Two tubes of a robot's telescope slide in each other at every pick. This part sits on the inner tube's end and steadies it in the outer one.

Neighbours
- Outer tube: carbon fibre, bore 64 mm, nearly closed below, so air is pushed past at every stroke.
- Inner tube: hexagonal steel, 41 mm over its corners. It ends in a round seat of 35 mm, 25 mm long from a shoulder, of which a lock nut takes the last 11 mm.
- A polyurethane buffer ring, 42 × 56 × 10 mm, must ride on the shoulder side, round the hexagon. It ends the telescope's stroke.

Conditions
- No grease on the carbon tube, which must not be scored.
- Must not jam through summer heat or damp.
- Torque is carried elsewhere; only side sway acts here.
- 60 a year.

Dry sliding on carbon fibre without scoring it suits acetal, turned and bored from bar. Acetal grows with heat and damp: 30 K alone adds about 0.2 mm on this diameter. So the rim is 63.5 mm in the 64 mm bore. The half millimetre of play costs little, as the head only limits sway.

The head is 14 mm long, which fills the seat between shoulder and lock nut. Ten of these are the guiding rim, its edges chamfered 1 mm so that they don't dig in.

The other 4 mm, on the shoulder side, are a hub of 42.6 mm. The buffer's 42 mm bore is stretched over it and holds by its own tension. The rim behind takes the buffer's push at the end of the stroke.

Six half-round grooves of 4 mm radius, milled along the rim, let the air by.

CAD program (CadQuery, mm):

```python
"""Slide head."""

import cadquery as cq

LEAD_IN = 0.5
SLIP = 0.04
HEAD_THREAD, SLIDE_HEAD, HEAD_HUB, HEAD_PLAY, AIR_WAY = (35, 1.5), 14, 4, 0.5, 8  # M35 x 1.5
CUSHION_BORE = 42
TUBE_BORE = 64

HEAD_SEAT_R = HEAD_THREAD[0] / 2

# It steadies the hexagon tube's end in the carbon tube; a buffer is stretched over its hub, and the air passes its rim
hub = (
    cq.Workplane("XY")
    .circle(CUSHION_BORE / 2 + 0.3)
    .extrude(HEAD_HUB)
    .edges("<Z")
    .chamfer(LEAD_IN)
)
head = (
    cq.Workplane("XY", origin=(0, 0, HEAD_HUB))
    .circle((TUBE_BORE - HEAD_PLAY) / 2)
    .extrude(SLIDE_HEAD - HEAD_HUB)
    .edges("%CIRCLE")
    .chamfer(1)
)
air_ways = (
    cq.Workplane("XY")
    .polarArray(TUBE_BORE / 2, 0, 360, 6)
    .circle(AIR_WAY / 2)
    .extrude(SLIDE_HEAD)
)

result = (
    head.union(hub)
    .faces(">Z")
    .workplane(origin=(0, 0, SLIDE_HEAD))
    .hole(2 * (HEAD_SEAT_R + SLIP))
    .edges(cq.selectors.RadiusNthSelector(0))
    .chamfer(LEAD_IN)
    .cut(air_ways)
)
```
